- Top shell of a processor water block. It stays dry, carries the clamping load, and is what a technician grips to lift the block.
- Datum: centre of the underside, z up.
- Bears on a brass rim, 68 x 87 mm with cut-off corners, level with the underside.
- Through it rises the manifold: a body 52.4 x 71.4 mm, corner radius 12 mm, 5 mm high; then a boss 52.4 x 19 mm up to z = 12.3. Fittings must seat on the boss, not on this part.
- M3 screws from below reach z = 5.25 at (±29.5, ±16) and (±12, ±39).
- M4 screws reach z = 6 at (±29, ±35.5) and pull down with 800 N each.
- Wire latches stand at the corners. Their nearest legs rise from (±21.8, ±41.6) and lean 5° inward when open.
- A 16 x 1 mm badge sits on top at y = -35.3.
- Keep it light. 1,500 a year.

Since no water reaches it, aluminium is allowed, and it saves two thirds of the weight of brass. It is 6061-T6, milled from plate in two set-ups and anodised black.

At 12 mm high it stays 0.3 mm below the boss, so fittings miss it. The hollow underneath is 5.6 mm deep over a 5 mm body, so the load goes only into the rim. The boss window has 0.15 mm of play.

The threads are 8.2 mm deep in holes drilled to 9.5 mm. That takes the full reach of every screw and leaves the top closed. The M4 screws get 6 mm of engagement for their 800 N.

The sides stop at y = ±39.5 and narrow to a 30 mm nose at each end, which leaves the corners to the latches. Both long edges have 5 mm bevels. The badge lies in a recess 1.4 mm deep.

CAD program (CadQuery, mm):

```python
"""Cover."""

import cadquery as cq

SCREW_D = 3
SCREW_CORE = 2.5
PLATE_SCREWS = [(i * x, j * y) for x, y in [(29.5, 16), (12, 39)] for i in (-1, 1) for j in (-1, 1)]  # with thread locker
BODY_L = 71.4
BODY_R = 12
BOSS_W, BOSS_L, BOSS_CORNER, CORNER_R = 52.4, 19, 3.5, 3
PLAY = 0.15
CUT_PLAY = 0.3
EDGE = 0.3
COVER_W, COVER_L, COVER_H, COVER_R, COVER_EDGE = 73.5, 93, 12, 2, 0.5
NOSE_W, SHOULDER_Y, COVER_CORNER, BEVEL = 30, 39.5, 6, 5
HOLLOW_H, COVER_THREAD, COVER_DRILL = 5.6, 8.2, 9.5
BADGE_D = 16
BADGE_Y = -35.3
BADGE_DEPTH = 1.4
BOLT_D = 4
BOLT_CORE = 3.3
COVER_SCREWS = [(i * 29, j * 35.5) for i in (-1, 1) for j in (-1, 1)]  # with thread locker


def quartered(corners):
    """The corners of an outline that is symmetric about both axes, from its first quarter."""
    half = corners + [(-x, y) for x, y in reversed(corners)]
    return half + [(-x, -y) for x, y in half]


def body(height, play=0):
    return (
        cq.Workplane("XY")
        .rect(BOSS_W + 2 * play, BODY_L + 2 * play)
        .extrude(height)
        .edges("|Z")
        .fillet(BODY_R + play)
    )


def boss(height, play=0):
    return (
        cq.Workplane("XY")
        .rect(BOSS_W + 2 * play, BOSS_L + 2 * play)
        .extrude(height)
        .edges("|Z")
        .chamfer(BOSS_CORNER + play * (2 - 2**0.5))
        .edges("|Z")
        .fillet(CORNER_R + play)
    )


x, nose = COVER_W / 2, NOSE_W / 2
nose_foot = nose + COVER_L / 2 - SHOULDER_Y


def at_nose_foot(edge):
    return abs(abs(edge.Center().x) - nose_foot) < 0.01


cover = (
    cq.Workplane("XY")
    .polyline(quartered([(x, SHOULDER_Y - COVER_CORNER), (x - COVER_CORNER, SHOULDER_Y),
                         (nose_foot, SHOULDER_Y), (nose, COVER_L / 2)]))
    .close()
    .extrude(COVER_H)
    .edges("|Z")
    .filter(lambda e: not at_nose_foot(e))
    .fillet(COVER_R)
    .edges("|Z")
    .filter(at_nose_foot)
    .fillet(CORNER_R)
    .faces(">Z")
    .edges()
    .chamfer(COVER_EDGE)
)

# bevels along both sides
bevels = (
    cq.Workplane("XZ")
    .pushPoints([(-COVER_W / 2, COVER_H), (COVER_W / 2, COVER_H)])
    .polygon(4, 2 * BEVEL)
    .extrude(COVER_L, both=True)
)
badge = (
    cq.Workplane("XY", origin=(0, BADGE_Y, COVER_H))
    .circle(BADGE_D / 2 + CUT_PLAY)
    .extrude(-BADGE_DEPTH)
)
cover = (
    cover.cut(bevels)
    .cut(body(HOLLOW_H, CUT_PLAY))
    .cut(boss(COVER_H, PLAY))
    .cut(badge)
)

openings = cover.faces(">Z").val().innerWires()
cover = cover.newObject([edge for wire in openings for edge in wire.Edges()]).chamfer(EDGE)

for places, thread, core in ((PLATE_SCREWS, SCREW_D, SCREW_CORE), (COVER_SCREWS, BOLT_D, BOLT_CORE)):
    for diameter, depth in ((thread, COVER_THREAD), (core, COVER_DRILL)):
        cover = cover.cut(cq.Workplane("XY").pushPoints(places).circle(diameter / 2).extrude(depth))

result = cover
```
